This cover closes the oil-filled gear room at the rear of a robot's arm housing and holds a motor and one end of a layshaft. From the forearm's axis, the layshaft lies 88.4 mm sideways and 105.3 mm down, and the motor 132.0 mm sideways and 198.8 mm down; gears of 244 mm on the forearm's axis and 192 mm on the layshaft turn inside. Behind the housing's face, the layshaft's 62 mm bearing, 17 mm wide, lies at 59 to 76 mm, needs 0.5 mm of end play and brings up to 9 kN, and at 92 mm come the motor (90 mm pilot, four M8 on a 104 mm square, 13 kg), a 75 × 100 × 10 mm shaft seal on the forearm's axis and, 75 mm sideways and 50 mm down from that axis, the M8 stud of a cable clamp; the distances from motor to layshaft and from layshaft to forearm's axis may each err by 0.137 mm at most, and 300 covers are made a year.

The centre distance governs this part. The bearing seat, the motor seat and the holes for two 8 mm dowels are finished in one set-up, so the motor lies true to the layshaft's bearing. The layshaft's other end runs in the housing, so part of the housing's error still adds to the cover's at both pairs of gears; the stack is 0.08 mm, within the 0.137 mm. One dowel gets a round hole and the other a slot.

The shape is a deep shell following three circles, which suits a sand casting. A356 keeps weight off the elbow, and 9 kN on a 62 × 16.5 mm seat is only about 9 MPa. The walls are about 9 mm and the back 16 mm, with bosses inside where the M8 threads for the motor and the cable clamp need depth.

The bearing's shoulder is cut 0.5 mm deeper than the ring needs, which gives the layshaft its play. A 14 mm flange takes ten M8 screws, and its faced rim is sealed with compound.

The model, in CadQuery:

```python
"""Gear cover. The forearm's axis runs along x at y = 0, z = 200, with z up and y sideways; the housing's face is at x = -200, and the cover lies behind it, towards -x."""

import math
import cadquery as cq


def polar(r, angle, centre=(0, 0)):
    return (centre[0] + r * math.cos(math.radians(angle)), centre[1] + r * math.sin(math.radians(angle)))


def ring(r, count, start=0, centre=(0, 0)):
    return [polar(r, start + 360 * k / count, centre) for k in range(count)]


ELBOW_OFFSET = 200
AXIS4 = (0, ELBOW_OFFSET)
DRAFT, STOCK, LEAD_IN = 1.5, 4, 0.8
RACE = 0.007
DOWEL = (8, 20)
SLOT_PLAY = 1

MOTOR_PILOT, MOTOR_PITCH = 45, 52
FIRST_STAGE, SECOND_STAGE = 1.25 * (13 + 152) / 2, 2.5 * (14 + 96) / 2
LAY_ANGLE, MOTOR4_ANGLE = -50, -65
LAYSHAFT = polar(SECOND_STAGE, LAY_ANGLE, AXIS4)
MOTOR4 = polar(FIRST_STAGE, MOTOR4_ANGLE, LAYSHAFT)
HOUSING_REAR = -200
COVER_BACK = -292
GEAR_ROOM = [(*AXIS4, 127), (*MOTOR4, 70), (*LAYSHAFT, 100)]
GEAR_FLANGE, GEAR_WALL, COVER_FLANGE = 29, 9, 14
GEAR_COVER_SPOTS = [*(polar(146, a, AXIS4) for a in (40, 85, 130, 175, 220)), *(polar(89, a, MOTOR4) for a in (255, 345)), polar(119, 20, LAYSHAFT), (-28, 27), (45, -41)]
COVER_DOWELS = [polar(146, 107, AXIS4), polar(89, 285, MOTOR4)]
LAY_FLOAT = 0.5  # the layshaft's end play
MOTOR4_THREADS = ring(MOTOR_PITCH * math.sqrt(2), 4, 45, MOTOR4)
COVER_POST = (75, 150)
THREAD, THREAD_PITCH, TAP_DRILL, THREAD_DEPTH = 8, 1.25, 6.8, 15


def level(x):
    """The workplane across the x axis; its sketches read (y, z)."""
    return cq.Workplane("YZ", origin=(x, 0, 0))


def belt(x, wheels, inset=0):
    """The outline at x of a belt round circles (u, v, radius), anticlockwise."""
    wheels = [((u, v), r - inset) for u, v, r in wheels]
    normals = []
    for (a, ra), (b, rb) in zip(wheels, wheels[1:] + wheels[:1]):
        du, dv = b[0] - a[0], b[1] - a[1]
        normals.append(math.degrees(math.atan2(dv, du) - math.acos((ra - rb) / math.hypot(du, dv))))
    rim = level(x)
    for k, ((centre, r), n) in enumerate(zip(wheels, normals)):
        before = normals[k - 1]
        start = polar(r, before, centre)
        middle = polar(r, before + (n - before) % 360 / 2, centre)
        rim = rim.lineTo(*start) if k else rim.moveTo(*start)
        rim = rim.threePointArc(middle, polar(r, n, centre))
    return rim.close()


def bore(body, at, into, spots, profile):
    """Cuts a turned tool at each spot; its profile reads (depth, r), with depth along x from the face, to the side of into."""
    points = [(at + into * depth, r) for depth, r in profile]
    tool = cq.Workplane("XY").polyline(points).close().revolve(360, (0, 0, 0), (1, 0, 0))
    for y, z in spots:
        body = body.cut(tool.translate((0, y, z)))
    return body


# gear cover body: drafted bosses that narrow towards the back
flange = (
    belt(HOUSING_REAR + STOCK, GEAR_ROOM, -GEAR_FLANGE)
    .extrude(-COVER_FLANGE - STOCK, taper=DRAFT)
    .faces("<X").edges().fillet(2)
)
shell = (
    belt(HOUSING_REAR, GEAR_ROOM, -GEAR_WALL - 1)
    .extrude(COVER_BACK - STOCK - HOUSING_REAR, taper=DRAFT)
    .faces("<X").edges().fillet(6)
)
motor_bosses = (
    level(HOUSING_REAR).pushPoints(MOTOR4_THREADS).circle(14)
    .extrude(COVER_BACK - STOCK - HOUSING_REAR, taper=DRAFT)
)
body = flange.union(shell).union(motor_bosses)

# gear cover room, less the bosses that stand in it
room = (
    belt(HOUSING_REAR + 2 * STOCK, GEAR_ROOM, -1)
    .extrude(COVER_BACK + 16 - HOUSING_REAR - 2 * STOCK, taper=DRAFT)
    .faces("<X").edges().fillet(6)
)
bearing_boss = (
    level(COVER_BACK).center(*LAYSHAFT).circle(42)
    .extrude(-260 - COVER_BACK, taper=DRAFT)
    .faces(">X").edges().fillet(3)
)
thread_bosses = level(COVER_BACK).pushPoints([*MOTOR4_THREADS, COVER_POST]).circle(18).extrude(25, taper=DRAFT)
bearing_core = (
    level(-255).center(*LAYSHAFT).circle(26)
    .extrude(COVER_BACK + 20 + 255, taper=DRAFT)
    .faces("<X").edges().fillet(3)
)
room = room.cut(bearing_boss).cut(thread_bosses).union(bearing_core)

# the stock is machined off both faces
machined = level(COVER_BACK).rect(3000, 3000).extrude(HOUSING_REAR - COVER_BACK)
cover = body.cut(room).intersect(machined)

# screw holes in the flange
cover = cover.cut(level(HOUSING_REAR).pushPoints(GEAR_COVER_SPOTS).circle(9 / 2).extrude(-COVER_FLANGE - 1))

# a reamed hole for the first dowel, and for the second a slot that points at the first
first, second = COVER_DOWELS
slot_angle = math.degrees(math.atan2(second[1] - first[1], second[0] - first[0]))
cover = cover.cut(level(HOUSING_REAR).center(*first).circle(DOWEL[0] / 2).extrude(-COVER_FLANGE - 1))
cover = cover.cut(
    level(HOUSING_REAR).center(*second)
    .slot2D(DOWEL[0] + 2 * SLOT_PLAY, DOWEL[0], slot_angle)
    .extrude(-COVER_FLANGE - 1)
)

# the layshaft's bearing seat
r, depth = 62 / 2 - RACE, 16 + LAY_FLOAT
cover = bore(cover, -260, -1, [LAYSHAFT], [
    (-2, 0), (-2, r + LEAD_IN), (0, r + LEAD_IN), (LEAD_IN, r), (depth, r),
    (depth, 24), (depth + 2, 24), (depth + 2, 0),
])

# the motor's pilot
r = MOTOR_PILOT
cover = bore(cover, COVER_BACK, 1, [MOTOR4], [
    (-2, 0), (-2, r + LEAD_IN), (0, r + LEAD_IN), (LEAD_IN, r), (17, r), (17, 0),
])

# the seat on the forearm's axis
r = 50
cover = bore(cover, COVER_BACK, 1, [AXIS4], [
    (-2, 0), (-2, r + LEAD_IN), (0, r + LEAD_IN), (LEAD_IN, r), (10, r),
    (10, 42), (17, 42), (17, 0),
])

# threads for the motor and the post
r, drilled = TAP_DRILL / 2, THREAD_DEPTH + 2 * THREAD_PITCH
cover = bore(cover, COVER_BACK, 1, [*MOTOR4_THREADS, COVER_POST], [
    (-2, 0), (-2, THREAD / 2), (THREAD_DEPTH, THREAD / 2),
    (THREAD_DEPTH, r), (drilled, r), (drilled + r * math.tan(math.radians(31)), 0),
])

result = cover
```
